The rear arm of a robot linkage ends in a fork at each end. This part ties the two plates of a fork together, on the front and on the back.

- The fork plates are 25.4 mm thick and 80 mm deep, and stand 64 mm apart.
- Measured from the arm's foot pin, the lower fork's plates end at 680 mm, and the upper fork's start at 800 mm. The head pin is at 1,200 mm.
- Other links swing inside the forks, so nothing may stand below 450 mm or above 1,000 mm.
- A box of thinner plates is later welded round the outside, from 580 to 995 mm.
- Side load on a fork: up to 6.5 kN.
- 200 a year.

Without a tie, each fork plate would bend sideways on its own. Two webs turn the pair into a box. The plates' centres are 89 mm apart, so 6.5 kN makes 73 N of shear per millimetre of arm. Each web takes half, and at 6.35 mm thick that is only 6 MPa.

So strength doesn't set the thickness. I choose 6.35 mm S355 because it takes a sound fillet weld against 25 mm plate.

That weld needs room. If a web's outer face lay flush with the fork plates' edges, a fillet would have no ledge outside, and the second web closes off the inside. So I set each web in 6 mm from those edges. A 5 mm fillet along the outside fits on that ledge, and carries the web's 36 N/mm at 10 MPa. A 4 mm one would be strong enough too, but its throat of 2.8 mm is under the usual least of 3 mm.

The width is the 64 mm gap. A length of 200 mm lets a web start clear of the swinging links and still run well into the outer box, so that the load passes over gradually. One plain laser-cut rectangle serves all four places.

The part in CadQuery (millimetres):

```python
"""Rear arm web."""

import cadquery as cq

T6 = 6.35
NARROW = 60
SIDE_GAP = 2
REAR_GAP = NARROW + 2 * SIDE_GAP
REAR_WEB = 200


def strip(length, width, thick):
    """A plain plate from x = 0."""
    return cq.Workplane("XY").box(length, width, thick, centered=(False, True, False))


def make_rear_arm_web():
    """Welded in 6 below the fork plates' edges, which leaves a ledge for the fillet."""
    return strip(REAR_WEB, REAR_GAP, T6)


result = make_rear_arm_web()
```
